The belts of two conveyors are tensioned by pushing each end of a tail roller along a slot, and this part holds the pushing screw on the outside of the conveyor's steel side plate. The screw is an M6 x 50 hexagon bolt; it pushes outward on the head of the roller's M10 bolt, 16 across and 10 high on the plate, and that bolt travels from 20 inward to 15 outward of its middle place. Each screw pushes with up to about 1.2 kN, fitters set it with a spanner, and 96 are needed a year.

This is a nut that can't turn, fixed to a plate. A piece of 15 mm square bar, sawn 12 long and tapped M6 right through, does it; the flat side welds straight to the conveyor's side.

The bar's size sets the screw 7.5 off the plate, so it meets the bolt's head, which is 10 high. It also leaves 4.5 of steel round the thread. Twelve of thread is twice the screw's diameter, ample for 1.2 kN.

The length matters at both ends of the travel. With the lug's near face 30 from the bolt's middle place, the head still has 2 free when the roller is slackened by 20. With the roller 15 out, the 50 mm screw just reaches, with 1 left under its head. A longer lug would lose that.

So the lug is welded only along its two 12 mm edges, above and below the screw, and both ends stay free of weld. A fillet across the near end would meet the roller bolt's head, and one across the far end the screw's own head, whose corners pass less than 2 from the plate.

The push acts 7.5 from the weld, which gives 9 N m. Two fillets with a throat of 3, full over their 12, have a section modulus of 2 x 3 x 12² / 6 = 144 mm³. That makes 62 MPa in bending and 17 MPa in shear, which mild steel bears easily.

The model, in CadQuery:

```python
"""Jack lug."""

import cadquery as cq

JACK_LUG = (15, 12)


def make_jack_lug():
    """Its screw, along z, pushes the head of a tail roller's bolt."""
    size, length = JACK_LUG
    return (
        cq.Workplane("XY")
        .box(size, size, length, centered=(True, True, False))
        .faces(">Z")
        .workplane()
        .hole(6)
    )


result = make_jack_lug()
```
